A 19 mm cable harness rises through a robot's hollow waist, which twists it by up to 170° each way, and must be held where it leaves the axis. The datum is the inner face of an upright wall in the turret: two M4 screws come through it from outside, one 16 mm above the other. The M4 screw of the harness's loop clamp belongs 95 mm in from that face, 24 mm above the upper wall screw and in the same upright plane; the harness's middle lies another 12 mm in, and the clamp's 12 mm wide foot faces away from the wall, toward a 44 mm hand hole through which the screw is driven. Nobody can hold a nut inside, a fitter may pull on the harness with 50 N, and the yearly need is 1,000.

The clamp's seat is parallel to the wall and 95 mm away from it, so a strip bent into a U joins the two: 38 mm flat on the wall, 79 mm across, and 64 mm up again to the clamp. It is laser cut from 4 mm S235, 24 mm wide, bent twice by 90° round a 4 mm radius, and zinc-plated.

With no room for nuts, all three holes are tapped in the strip itself. 4 mm of sheet gives an M4 thread 4 / 0.7 = 5.7 turns.

The fitter's pull bends the strip most at the lower wall screw, where the thread leaves 20 mm of width: 50 N × 105 mm / (20 × 4² / 6) = 98 MPa, well under the 235 MPa of the steel.

The cross piece runs below the wall screws, and leaves the clamp's face open toward the hand hole.

CAD program (FreeCAD, mm):

```python
"""Clip bracket.

Drawn lying down: the wall's inner face is Z = 0, Z points into the turret, and X points down the wall from the strip's upper end,
8 mm above the upper wall screw.
"""

import math

import FreeCAD as App
import Part
from FreeCAD import Vector

STRAP = 4
STRIP_CORNER = 5
WIDTH = 24
LEGS = [38, 79, 64]
BEND = 4  # inner radius
CLIP_BRACKET_HOLES = [(0, 8, 0), (0, 24, 0), (2, 54, 0)]  # leg, along, across
SCREW = 4

half = WIDTH / 2
outer = BEND + STRAP
bend_x = LEGS[0]
low, high = outer, outer + LEGS[1]  # heights of the bends' centres
top = high + outer
end_x = bend_x - LEGS[2]


def point(x, z):
    return Vector(x, -half, z)


def line(a, b):
    return Part.LineSegment(point(*a), point(*b)).toShape()


def bend(z, r, start, end):
    """Arc about a bend's centre, from one angle to another in degrees."""
    angles = [math.radians(a) for a in (start, (start + end) / 2, end)]
    return Part.Arc(*[point(bend_x + r * math.cos(a), z + r * math.sin(a)) for a in angles]).toShape()


# Side view of the folded strip
profile = Part.Wire([
    line((0, 0), (bend_x, 0)),
    bend(low, outer, -90, 0),
    line((bend_x + outer, low), (bend_x + outer, high)),
    bend(high, outer, 0, 90),
    line((bend_x, top), (end_x, top)),
    line((end_x, top), (end_x, top - STRAP)),
    line((end_x, top - STRAP), (bend_x, top - STRAP)),
    bend(high, BEND, 90, 0),
    line((bend_x + BEND, high), (bend_x + BEND, low)),
    bend(low, BEND, 0, -90),
    line((bend_x, STRAP), (0, STRAP)),
    line((0, STRAP), (0, 0)),
])
bracket = Part.Face(profile).extrude(Vector(0, WIDTH, 0))

# Only the corners of the strip's two ends are as long as the strip is thick
corners = [e for e in bracket.Edges if abs(e.Length - STRAP) < 1e-6]
bracket = bracket.makeFillet(STRIP_CORNER, corners)

# Screw holes
for leg, along, across in CLIP_BRACKET_HOLES:
    x, z = (along, 0) if leg == 0 else (bend_x - along, top - STRAP)
    bracket = bracket.cut(Part.makeCylinder(SCREW / 2, STRAP + 2, Vector(x, across, z - 1)))

result = bracket
Part.show(result)
```
